Join a stepper motor's shaft to a ball screw so that they turn and move lengthwise as one. The motor's bearings hold the screw in place, so any give here shows up at the tool.

Measure from the motor plate's inner face. The motor shaft, 8 mm with a flat 0.5 mm deep along all that you can grip, ends at 13. There the screw's 6 mm nose butts on it. From 15 to 27 the screw is 8 mm, and at 27 it steps up to a shoulder. The plate stands still, so keep off it. On an overrun the moving carriage comes over the coupling with a 28 mm bore, and everything that turns must fit inside. Once it is 4 mm over, the ball nut in that bore runs against the coupling's end at 27.

Pushing loads pass through the nose. Pulling loads are yours: 680 N in work, 1,360 N together with 1.2 N m if the stage jams. The two shafts are lined up by their neighbours. It must come apart for service. Dry air, 1,200 a year.

With the shafts already in line, a rigid clamp is the stiffest simple answer. It is a 20 mm bar of 6061-T6, 25 long, turned and reamed to 8 mm in one chucking. It lies against the screw's shoulder and leaves 2 mm to the plate.

A 1 mm slit opens one side along the whole length. A 0.5 mm cross cut at mid-length goes halfway through, so each shaft has its own jaw. The motor shaft's flat goes opposite the slit, so that the jaw presses on round steel.

One M3 x 12 screw of class 12.9 closes each jaw; 1.8 N m is too much for class 8.8. It sits 6.7 mm off the axis, which leaves 1 mm between its clearance hole and the bore. Heads and tips stay within about 24 mm, inside the 28 mm bore.

In a jam, 1.2 N m at 4 mm radius is 300 N, which with 1,360 N of pull makes about 1,390 N. I estimate 1,550 N of grip at 1.8 N m, but only with dry shafts, so they must be degreased. This needs a pull test.

The part in CadQuery (millimetres):

```python
"""Coupling. z = 0 is its motor end, 2 mm from the motor plate's inner face, and z runs toward the ball screw."""

import cadquery as cq

LEAD_IN = 0.5  # chamfers at the bore's mouths and the outer rims
CLEAR = {3: 3.4, 5: 5.5}  # ISO 273
COUPLING_D = 20
COUPLING_L = 25
SHAFT_D = 8
SLIT_W, CROSS_CUT_W = 1, 0.5  # lengthwise slit
CLAMP_PITCH = 13
CLAMP_OFFSET = 6.7
CLAMP_M = 3
CLAMP_SEAT, CLAMP_SINK_D = 4, 6
CLAMPS_Z = [(COUPLING_L + side * CLAMP_PITCH) / 2 for side in (-1, 1)]

coupling = (
    cq.Workplane("XY")
    .circle(COUPLING_D / 2)
    .circle(SHAFT_D / 2)
    .extrude(COUPLING_L)
    .edges("%CIRCLE")
    .chamfer(LEAD_IN)
)
slit = cq.Workplane("XY").box(COUPLING_D, SLIT_W, COUPLING_L, centered=(False, True, False))
# the cross cut gives each shaft a jaw of its own
cross_cut = cq.Workplane("XY", origin=(0, -COUPLING_D / 2, COUPLING_L / 2)).box(
    2 * COUPLING_D, COUPLING_D, CROSS_CUT_W
)
coupling = coupling.cut(slit).cut(cross_cut)

clamps = cq.Workplane("XZ", origin=(0, -CLAMP_SEAT, 0)).pushPoints([(CLAMP_OFFSET, z) for z in CLAMPS_Z])
coupling = (
    coupling
    .cut(clamps.circle(CLAMP_SINK_D / 2).extrude(COUPLING_D, combine=False))
    .cut(clamps.circle(CLEAR[CLAMP_M] / 2).extrude(-CLAMP_SEAT, combine=False))
    .cut(clamps.circle(CLAMP_M / 2).extrude(-COUPLING_D, combine=False))
)

result = coupling
```
